A hand-driven lab jack lifts its platform on folding links, and we need the pivot that carries two of them on the end of an aluminium cross block, 12,000 a year. It sits in a flat-floored 6.35 mm hole, 9.5 mm deep; outward from the block's end face come two greased links with 6.325 mm bores at 0.5 to 8.4 mm and 8.9 to 16.8 mm, a 0.5 mm nylon washer of 6.45 mm bore behind each, an 8 x 4.2 mm disc spring, and an 8-32 nut from 17.3 to 20.08 mm; the platform's edge is at 20.3 mm. The links swing 54 degrees without play you can feel, the spring pulls outward with 135 N, ethanol wipes reach the pivot, and at the lowest height each link brings 344 N / 8 = 43 N vertically, the two opposed, and 43 / tan 20.3° = 116 N horizontally, both the same way.

The pin has to stand firmly out of the block and give two links a close, smooth journal. I turn it from stainless 303, which cuts freely and withstands ethanol wipes, and grind the 6.31 mm journal, leaving 0.015 mm of play in the links.

Bending is worst at the block's face: 116 N x (4.45 + 12.85) mm = 2.0 N m, and the opposed vertical forces add 43 x 8.4 = 0.36 N m at right angles. Together that is 2.04 N m / 24.7 mm³ = 83 MPa, and the spring adds 135 / 31.3 = 4 MPa, against about 240 MPa yield.

The root is 6.38 mm, a 0.03 mm press fit, with a 0.8 mm taper to start it. Pressed to the hole's floor, it sets the pin's reach without a gauge.

The journal stops at 15.4 mm, inside the outer link but still under 6.5 mm of it, so the nut clamps through the spring alone. A 1.5 mm relief lets the thread run out. The 8-32 stud ends at 20.3 mm, flush with the platform.

The model, in CadQuery:

```python
"""Knee pin. z = 0 is the block's end face."""

import cadquery as cq

LINK_T = 7.9
BORE = 6.35  # the block's hole and, before anodising, the links' bores, reamed 1/4 inch
JOURNAL_D = BORE - 0.04  # the links' hard anodising leaves 0.015 of this play
PRESS = 0.03
WASHER_T = 0.5
LAYER = WASHER_T + LINK_T
JOURNAL = 2 * LAYER - 1.4  # it ends inside the outer link, so that the nut bears on its spring alone
STUD_D = 4.166
STUD_L = 4.9
STUD_RELIEF_D, STUD_RELIEF_W = 3.1, 1.5
CHAMFER = 0.5  # end of the stud
PIN_DEPTH = 9.5  # a knee pin is pressed to the flat floor of its hole
LEAD_IN_R, LEAD_IN_L = 0.3, 0.8  # taper that starts a press fit


def stud_end(shoulder):
    """(radius, z) from a journal's shoulder out to the tip of its thread."""
    tip = shoulder + STUD_L
    return [(JOURNAL_D / 2, shoulder), (STUD_RELIEF_D / 2, shoulder), (STUD_RELIEF_D / 2, shoulder + STUD_RELIEF_W),
            (STUD_D / 2, shoulder + STUD_RELIEF_W), (STUD_D / 2, tip - CHAMFER), (STUD_D / 2 - CHAMFER, tip), (0, tip)]


def turned(outline):
    """A solid of revolution about z, from (radius, z) points."""
    return cq.Workplane("XZ").polyline(outline).close().revolve(360, (0, 0), (0, 1))


r = (BORE + PRESS) / 2

result = turned([(0, -PIN_DEPTH), (r - LEAD_IN_R, -PIN_DEPTH), (r, LEAD_IN_L - PIN_DEPTH), (r, 0), (JOURNAL_D / 2, 0), *stud_end(JOURNAL)])
```
